At the idle end of a ball screw slide, this plate holds the screw's end bearing and takes its thrust, 1,350 N away from the base. Measured from the mounting surface and centreline, the base's end face is 40 mm wide and 20 high, with M6 threads at y = ±10, z = 10 and 3 mm dowels at y = ±17.5, z = 17.5. The screw's axis is at z = 53. Its bearing, 24 mm outside and 6 wide, lies flush with the face toward the base; behind it comes an M25 x 1 adjusting ring, 5.7 mm long, which must not stick out and is locked by an M3 set screw from the side. Tooling passes over at z = 74. The slide works dry and indoors, and 1,000 plates are needed a year.

The thickness follows from what sits on the axis: 6 mm of bearing and 5.7 of ring make 11.7, so the plate is 12 mm thick. It is milled from 6061-T6 flat bar and black anodised. Just above the base the thrust bends it to 1,350 × 33 / (40 × 12² / 6) = 46 MPa, which this alloy bears easily.

The 24 mm seat runs right through and is tapped M25 x 1 from outside, 6.5 mm deep, so bearing and ring share one axis. The M3 lock hole meets the ring near the middle of its thread. Seat and dowel holes are cut in one clamping, because their distance sets the screw's height above the base's dowels.

The M6 heads are sunk 6.2 mm and lie below the outer face. The top edge is at 73 mm, 1 mm under the tooling. The lower edge stops 0.5 mm above the mounting surface, so the base alone stands on it.

The part in build123d (millimetres):

```python
"""End plate. The face at z = 0 lies on the base's end.

x runs across and y up from the mounting surface: they are the brief's y and z.
z runs along the screw, toward the base.
"""

from math import radians, tan
from build123d import *

AXIS_Z = 53  # screw above the underside of the base
CORNER = 1  # chamfer of the two upper corners
LEAD_IN = 0.5
MOUTH = 0.3  # lead-in of the small bores
DRILL_POINT = 140
CLEAR = {3: 3.4, 4: 4.5, 5: 5.5, 6: 6.4}
DOWEL_DEPTH = 4.5
PLATE_DOWEL_D = 3
BASE_W = 40
BASE_H = 20
SLOT_Y = 10
END_CBORE_D = 11
END_CBORE_DEPTH = 6.2
DOWEL_INSET = 2.5  # of the dowels from the base's upper corners
SCREW_BEARING = (12, 24, 6)
SEAT_PLAY = 0.01  # H7: the bearing's outer ring slides in its seat
ADJUSTER_D = 25
ADJUSTER_TAP = 6.5
LOCK_DEPTH = 9
PLATE_TOP = 73
PLATE_LIFT = 0.5  # keeps the plate off the face that the base is bolted to
END_T = 12
SEAT_D = SCREW_BEARING[1] + SEAT_PLAY
CORES = [(-SLOT_Y, BASE_H / 2), (SLOT_Y, BASE_H / 2)]
PLATE_DOWELS = [(s * (BASE_W / 2 - DOWEL_INSET), BASE_H - DOWEL_INSET) for s in (-1, 1)]


def point_of(d):
    """Height of a drill's point."""
    return d / 2 / tan(radians(DRILL_POINT / 2))


def hole(*steps, mouth=0, point=False):
    """The room that a hole takes, down from z = 0, in steps of (diameter, depth)."""
    (first, _), (last, deep) = steps[0], steps[-1]
    outline = [(0, 0), (first / 2 + mouth, 0)] + [(first / 2, -mouth)] * bool(mouth)
    for k, (d, depth) in enumerate(steps):
        outline += [(d / 2, -steps[k - 1][1])] * bool(k) + [(d / 2, -depth)]
    with BuildPart() as room:
        with BuildSketch(Plane.XZ):
            Polygon(*outline, (0, -deep - point * point_of(last)), align=None)
        revolve(axis=Axis.Z)
    return room.part


def cut(room, face, places):
    """Takes a hole's room out of the piece in hand, at each place on a face."""
    add([face * Pos(*place) * room for place in places], mode=Mode.SUBTRACT)


def facing_down(z=0):
    """A face that looks toward -z, whose y is the piece's."""
    return Plane((0, 0, z), x_dir=(-1, 0, 0), z_dir=(0, 0, -1))


def dowel_hole(d):
    return hole((d, DOWEL_DEPTH), mouth=MOUTH, point=True)


def plate_outline(width, height, bottom=0):
    """A plate's corners, clockwise, with the two upper ones chamfered."""
    w = width / 2
    return [(-w, bottom), (-w, height - CORNER), (CORNER - w, height), (w - CORNER, height), (w, height - CORNER), (w, bottom)]


outside = facing_down(-END_T)
with BuildPart() as plate:
    with BuildSketch():
        Polygon(*plate_outline(BASE_W, PLATE_TOP, PLATE_LIFT)[::-1], align=None)
    extrude(amount=-END_T)
    # the bearing's seat runs through, and is tapped from outside for the adjusting ring
    cut(hole((SEAT_D, END_T), mouth=LEAD_IN), Plane.XY, [(0, AXIS_Z)])
    cut(hole((ADJUSTER_D, ADJUSTER_TAP)), outside, [(0, AXIS_Z)])
    cut(hole((3, BASE_W / 2)), Plane.YZ.offset(BASE_W / 2), [(AXIS_Z, -LOCK_DEPTH)])
    cut(hole((END_CBORE_D, END_CBORE_DEPTH), (CLEAR[6], END_T)), outside, CORES)
    cut(dowel_hole(PLATE_DOWEL_D), Plane.XY, PLATE_DOWELS)

result = plate.part
```
